- Closes the inboard side of a cart's hub motor, turns with the wheel and drives its brake disc.
- Datum: the hub shell's end face; plus runs into the wheel.
- Shell: 126 H7 bore, six M3 threads on a 133 circle. A tyre of 140 bore must be kept from sliding off over this face.
- Bearing 17 x 35 x 10, from -0.5 to +9.5, turning outer ring; wheel load on it about 220 N.
- Magnetic ring, 44 bore and 56 outside, seated at +3; a fixed sensor board with a 48 bore surrounds the part from +7.4.
- Shaft seal 17 x 28 x 4 at the inboard end.
- Brake: 94 across, fixed face at -6, with a 44 bore beyond it that ends at -14. Its disc, from -8.5 to -12.5, has a 32 mm square hole and takes 12 N m.
- Floor dust and damp. 400 a year.

Bearing, magnetic ring, seal and spigot must all run true to one axis, so the cover is turned from 6061-T6 bar. The brake's square is milled afterwards.

A 3 mm spigot centres the cover in the shell. The flange is 5 thick, which leaves 1 mm to the fixed brake, and 146 across, so that it forms a 3 mm lip beside the tyre. Six M3 screws hold it. They stand outside the 94 mm brake, so their heads can't enter that gap; countersunk, they also lie flush in the turning face. The brake's 12 N m puts 12 / 0.0665 = 180 N on them, 30 N each.

A 44 mm boss reaches inward through the sensor board. It holds the bearing at full width and centres the magnetic ring. On the other side a 32 mm square, 8 long, passes right through the brake disc. Its corners are rounded to 6 mm, so it turns freely in the 44 bore, and the seal sits inside its end.

The model, in build123d:

```python
"""Hub cover. z = 0 is the middle of the tyre; the hub shell's end face, the brief's datum, is at z = -21. Plus runs into the wheel in both."""

from math import cos, radians, sin
from build123d import *

TYRE_W = 42
COLLAR_Z = (-11.5, -1)
INNER_BEARING = (17, 35, 10)
HUB_RIM = 146
HUB_BORE = 126
HUB_BOSS = 44
TIGHT = 0.02
LID_FACE = -26
LID_SPIGOT = -18
LID_PCD = 133
LID_SCREWS = 6
LID_PLAY = 0.08
SEAL, SEAL_LAND = (17, 28, 4), 25
SQUARE, SQUARE_END = (32, 32, 6), -34                   # on the hub cover; it turns the brake's disc
CLEAR = {3: 3.4, 4: 4.5, 5: 5.5, 6: 6.6, 8: 9}


def level(z):
    return Plane.XY.offset(z)


def pads(plane, points, w, h, r=0, grow=0):
    """Rectangles with round corners; a radius of half the height gives a slot."""
    w, h, r = w + 2 * grow, h + 2 * grow, r + grow if r else 0
    with BuildSketch(plane) as sketch:
        with Locations(*points):
            if 2 * r >= min(w, h) - 1e-6:
                SlotOverall(max(w, h), min(w, h), rotation=90 * (h > w))
            elif r:
                RectangleRounded(w, h, r)
            else:
                Rectangle(w, h)
    return sketch.sketch


def outline(plane, corners):
    """A polygon; a third number rounds that corner."""
    with BuildSketch(plane) as sketch:
        Polygon(*[c[:2] for c in corners], align=None)
        for corner in corners:
            if len(corner) > 2:
                fillet(sketch.vertices().sort_by_distance(corner[:2])[0], corner[2])
    return sketch.sketch


def turned(*corners):
    """Half section (radius, z) of a round piece."""
    return outline(Plane.XZ, corners)


def countersunk(plane, points, d):
    """Seats for ISO 10642 heads."""
    with Locations(plane):
        with Locations(*points):
            CounterSinkHole(CLEAR[d] / 2, 1.12 * d, counter_sink_angle=90)


LID_HOLES = [(LID_PCD / 2 * cos(a), LID_PCD / 2 * sin(a)) for a in (radians(360 * k / LID_SCREWS) for k in range(LID_SCREWS))]

joint, spigot, seat, boss = -TYRE_W / 2, (HUB_BORE - LID_PLAY) / 2, (INNER_BEARING[1] - TIGHT) / 2, HUB_BOSS / 2 - 0.03
shoulder, seal, land = COLLAR_Z[0] - INNER_BEARING[2], SEAL[1] / 2, SEAL_LAND / 2
with BuildPart() as part:
    revolve(turned((0, LID_FACE), (HUB_RIM / 2 - 1, LID_FACE), (HUB_RIM / 2, LID_FACE + 1), (HUB_RIM / 2, joint), (spigot, joint), (spigot, LID_SPIGOT - 0.5),
                   (spigot - 0.5, LID_SPIGOT), (boss, LID_SPIGOT), (boss, COLLAR_Z[0] - 0.5), (boss - 0.5, COLLAR_Z[0]), (0, COLLAR_Z[0])))
    extrude(pads(level(LID_FACE), [(0, 0)], *SQUARE), amount=SQUARE_END - LID_FACE)
    revolve(turned((0, COLLAR_Z[0]), (seat + 0.5, COLLAR_Z[0]), (seat, COLLAR_Z[0] - 0.5), (seat, shoulder), (land, shoulder), (land, SQUARE_END + SEAL[2]),
                   (seal, SQUARE_END + SEAL[2]), (seal, SQUARE_END + 0.5), (seal + 0.5, SQUARE_END), (0, SQUARE_END)), mode=Mode.SUBTRACT)
    countersunk(Plane(origin=(0, 0, LID_FACE), x_dir=(1, 0, 0), z_dir=(0, 0, -1)), LID_HOLES, 3)

result = part.part
```
